- Turns the headphone volume on a microphone; 50,000 a year, worked by fingertips.
- Forward sizes are from the body's axis.
- Shaft: 6 mm round, 4.5 mm over its flat, which runs from 27.5 mm to the shaft's end at 36.5 mm; behind the flat it is fully round. It comes out of a potentiometer whose front is at 25.8 mm, and which has its own end stops.
- Panel: a hole 9.8 mm across at its inner face, widening outward; the panel's outer face is at about 31.5 mm. No gap may show the works behind.
- It goes on by hand from the front, after the panel is built, and comes off for repair.
- Someone may push it with 50 N; that must not land on the potentiometer's housing.
- Room: up to 44 mm forward.

A plain ABS cap will do, moulded with a straight pull. It is 9 mm across, which leaves about 0.5 mm round it in the panel's hole, and 12 mm long. Its back lies 27.5 mm forward, behind the panel, and about 8 mm stands out for the fingers.

The drafted bore stays at least 0.1 mm wider than the shaft and doesn't grip. Four straight ribs, 0.4 mm wide, do that: two on the flat and two on the round. They are 0.2 mm tight on the diameter and get crushed over 5.8 mm of shaft. Being narrow, they forgive moulding scatter better than a full bore would. A tapered mouth starts the shaft.

The bore is 10 mm deep and the shaft enters 9 mm. The knob's back then rests on the step where the shaft's flat begins, so a hard push goes into the shaft and can't slide the knob further; it stays 1.7 mm short of the potentiometer's housing. The step bears on about 4.4 mm² of the knob, so 50 N presses with 11 MPa, well under the 40 MPa or so at which ABS yields. The grip needs a pull-off test on first samples.

The part in FreeCAD (millimetres):

```python
"""Volume knob. z = 0 is its back, which lies KNOB_BACK forward of the body's axis; z points forward."""

from math import radians, tan

import FreeCAD as App
import Part
from FreeCAD import Vector

WALL = 2
DRAFT = 1
CORE_DRAFT = 0.6
PLAY = 0.15
KNOB_FACE = 39.5
VOLUME_D = 9
KNOB_BACK = 27.5
SHAFT_D = 6
SHAFT_FLAT = 4.5
GRIP = 0.2
RIB_W = 0.4
KNOB_H = KNOB_FACE - KNOB_BACK


def flatted(grow, height, taper=0):
    """A length of control shaft; at mid travel, its flat faces the potentiometer's terminals."""
    r = (SHAFT_D + grow) / 2
    x = SHAFT_D - SHAFT_FLAT - r
    inset = height * tan(radians(taper))
    if taper:
        shaft = Part.makeCone(r, r - inset, height)
    else:
        shaft = Part.makeCylinder(r, height)
    # the seam goes to the side that the flat removes
    shaft = shaft.rotated(Vector(0, 0, 0), Vector(0, 0, 1), 180)
    profile = Part.makePolygon([
        Vector(x, -SHAFT_D, 0),
        Vector(x + inset, -SHAFT_D, height),
        Vector(-SHAFT_D, -SHAFT_D, height),
        Vector(-SHAFT_D, -SHAFT_D, 0),
        Vector(x, -SHAFT_D, 0),
    ])
    return shaft.cut(Part.Face(profile).extrude(Vector(0, 2 * SHAFT_D, 0)))


def shaft_socket():
    """A knob's drafted bore clears the shaft; four straight ribs with a lead-in are crushed, and grip it."""
    ribs = [
        Part.makeBox(1, RIB_W, KNOB_H, Vector(SHAFT_D / 2 - 0.5, -RIB_W / 2, 0)).rotated(
            Vector(0, 0, 0), Vector(0, 0, 1), angle
        )
        for angle in (-45, 45)
    ]
    ribs += [
        Part.makeBox(1, RIB_W, KNOB_H, Vector(SHAFT_D / 2 - SHAFT_FLAT - 0.5, y - RIB_W / 2, 0))
        for y in (-SHAFT_D / 4, SHAFT_D / 4)
    ]
    ribs = ribs[0].multiFuse(ribs[1:]).cut(flatted(-GRIP, KNOB_H))
    return (
        flatted(2 * PLAY, KNOB_H - WALL, CORE_DRAFT)
        .cut(ribs)
        .fuse(flatted(3 * PLAY, KNOB_H / 2, 4))
    )


knob = Part.makeCone(VOLUME_D / 2, VOLUME_D / 2 - KNOB_H * tan(radians(DRAFT)), KNOB_H)
knob = knob.makeFillet(0.4, [e for e in knob.Edges if e.BoundBox.ZMin > KNOB_H / 2])
knob = knob.cut(shaft_socket()).removeSplitter()

result = knob
Part.show(result)
```
